- Keeps a cold engine's throttle slightly open, and lets it down in steps as the choke opens.
- Datum: pivot axis, choke shut, x right, y up. Pivot: a 5.96 mm shoulder with 1.8 mm of length left for this part.
- A flat-ended M5 screw on the throttle lever points up at the pivot from straight below. Cold, its tip is 12 mm below the pivot. It is 20 mm from the throttle's axis.
- Cold, the throttle should stand 3° above idle, then about half that, then practically at idle; after 50° of cam travel the screw should be free.
- Return springs press the screw up with about 55 N.
- A lever that follows the choke has a finger 4 mm wide at 141°, from radius 20.5 to 22, and sinks 55° anticlockwise as the choke opens. The cam must follow it down unaided once the screw lets go, but never hold it back.
- Dusty, hot and damp; 30,000 a year.

I let gravity do the following. The cam turns loosely on its pivot, and a tail that widens outward rests on the finger from above. While the screw grips the cam, the finger simply sinks away; at the next touch of the pedal the cam drops after it.

With the screw 20 mm from the throttle's axis, 1 mm of height is 2.9° of throttle. The steps therefore have radii of 12, 11.5 and 11 mm. The screw's flat end leaves them after about 23°, 37° and 49°, and then faces only the hub. Each step is an arc about the pivot, so a screw centred on it can't turn the cam.

The screw touches the 1.5 mm edge along a line. With 55 N on a 12 mm radius the contact pressure is about 330 MPa, which could mark soft deep-drawing strip. I choose S355, blanked, tumbled and zinc plated. The pivot hole is 6.1 mm.

The part in FreeCAD (millimetres):

```python
"""Fast idle cam. Loose on its screw, with its heavy tail on the trip lever's finger: the choke can open while the fast idle screw holds the cam."""

from math import atan2, cos, degrees, radians, sin

import FreeCAD as App
import Part
from FreeCAD import Vector

LEVER = 1.5
CAM_STEP = 12
FINGER, FINGER_TURN, FINGER_WIDTH = 19, 141, 4  # of the trip lever


def swing(point, angle, about=(0, 0)):
    """A point turned anticlockwise and set off from a pivot."""
    c, s = cos(radians(angle)), sin(radians(angle))
    return Vector(about[0] + c * point[0] - s * point[1], about[1] + s * point[0] + c * point[1], 0)


tail = 4.3
root = (0, -FINGER_WIDTH / 2 - 2)
tip = (FINGER + 1.5, -FINGER_WIDTH / 2 - tail)
lean = degrees(atan2(tip[1] - root[1], tip[0] - root[0]))

body = Part.makeCylinder(7, LEVER)

# the tail tapers from a radius of 2 inside the hub to its round, heavy end
a = swing((2, 0), 2 * lean - 90, root)
b = swing((tail, 0), 2 * lean - 90, tip)
c = Vector(tip[0], -FINGER_WIDTH / 2, 0)
d = Vector(0, -FINGER_WIDTH / 2, 0)
outline = Part.Wire([
    Part.LineSegment(a, b).toShape(),
    Part.Arc(b, swing((tail, 0), lean, tip), c).toShape(),
    Part.LineSegment(c, d).toShape(),
    Part.LineSegment(d, a).toShape(),
])
arm = Part.Face(outline).extrude(Vector(0, 0, LEVER))
arm.rotate(Vector(0, 0, 0), Vector(0, 0, 1), FINGER_TURN)
body = body.fuse(arm)

# the steps of the cam
for radius, start, span in ((CAM_STEP, 258, 28), (CAM_STEP - 0.5, 244, 20), (CAM_STEP - 1, 232, 20)):
    a = swing((radius, 0), start)
    b = swing((radius, 0), start + span)
    outline = Part.Wire([
        Part.LineSegment(Vector(0, 0, 0), a).toShape(),
        Part.Arc(a, swing((radius, 0), start + span / 2), b).toShape(),
        Part.LineSegment(b, Vector(0, 0, 0)).toShape(),
    ])
    body = body.fuse(Part.Face(outline).extrude(Vector(0, 0, LEVER)))

result = body.cut(Part.makeCylinder(6.1 / 2, LEVER)).removeSplitter()
Part.show(result)
```
